A cast-resin box that holds a live 12 kV interrupter stands on two resin legs, and in each leg a threaded insert, cast in flush with the sole, fastens it to an earthed steel base. The leg is 36 mm in diameter, and the inside of the box's floor lies 42 mm above the sole; an M8 screw comes up through the base and reaches 11 mm in. The drive pushes the box with 1,060 N, acting 212 mm off one leg, and the legs are 124 mm apart, so the other insert is pulled with 1,060 x 212 / 124 = 1.8 kN at each of 10,000 closings; the yearly need is 6,000.

What matters is that 1.8 kN can't draw the insert out of the resin, and that earthed metal stays away from the live side. Brass C360 turns and taps quickly, which suits 6,000 a year.

- Body: 14 mm in diameter, so 11 mm of resin surround it in the leg.
- Waist: 12 mm across, from 8 to 12 mm above the sole. Resin fills it and locks the insert. To come out, the insert must shear a ring of 14 mm diameter and 4 mm height: 1,800 / 176 = 10 MPa, even without any bond.
- Length: 22 mm. That leaves 20 mm of resin up to the inside of the box.
- Thread: M8, 15 mm deep, for a screw that reaches 11 mm. The core hole ends at 17.5 mm, and the closed 4.5 mm above it keep the resin out of the thread during casting.
- Turning: the lower 8 mm of the body has a straight knurl, pitch 1 mm, 14 mm over the ridges. Against the 25 N m that an M8 screw may be tightened with, the form of a plain round body holds nothing; only bond and friction do, and if they give way, the screw can be neither tightened nor loosened. Resin fills the knurl's 44 grooves, each 0.4 mm deep and 0.78 mm wide. They take 275 of the 352 mm2 round the body, so the resin in them bears at most 25,000 / (7 x 275) = 13 MPa in shear, and the shoulder above the waist stays whole for the pull.

CAD program (CadQuery, mm):

```python
"""Box insert."""

import cadquery as cq

PITCH = {3: 0.5, 4: 0.7, 5: 0.8, 6: 1, 8: 1.25, 10: 1.5, 12: 1.75, 16: 2, 20: 1.5}  # M20 is fine
TAP_DRILL = {3: 2.5, 4: 3.3, 5: 4.2, 6: 5, 8: 6.8, 10: 8.5, 12: 10.2, 20: 18.5}
TAP_ROOM = 2
INSERT_D = 14
INSERT_L = 22
INSERT_THREAD = 15
INSERT_WAIST = (8, 12)
INSERT_KNURL = (44, 0.4)  # grooves, at a pitch of 1, and their depth


def tap(body, d, depth):
    """Blind thread from the face at z = 0, upward; the core hole goes on."""
    thread = cq.Workplane("XY").circle(d / 2).extrude(depth)
    core = cq.Workplane("XY").circle(TAP_DRILL[d] / 2).extrude(depth + TAP_ROOM * PITCH[d])
    return body.cut(thread).cut(core)


def insert_blank(d, length):
    """The room that an insert takes in the resin; its waist locks it there."""
    low, high = INSERT_WAIST
    return (
        cq.Workplane("XY")
        .circle(d / 2)
        .extrude(low)
        .faces(">Z")
        .workplane()
        .circle((d - 2) / 2)
        .extrude(high - low)
        .faces(">Z")
        .workplane()
        .circle(d / 2)
        .extrude(length - high)
    )


def knurl(body, d, length):
    """Straight, from the face at z = 0, upward; the resin in its grooves keeps the insert from turning."""
    count, deep = INSERT_KNURL
    grooves = cq.Workplane("XY").polarArray(d / 2, 0, 360, count).polygon(4, 2 * deep).extrude(length)
    return body.cut(grooves)


blank = knurl(insert_blank(INSERT_D, INSERT_L), INSERT_D, INSERT_WAIST[0])
thread_d = 8
depth = INSERT_THREAD

result = tap(blank, thread_d, depth)
```
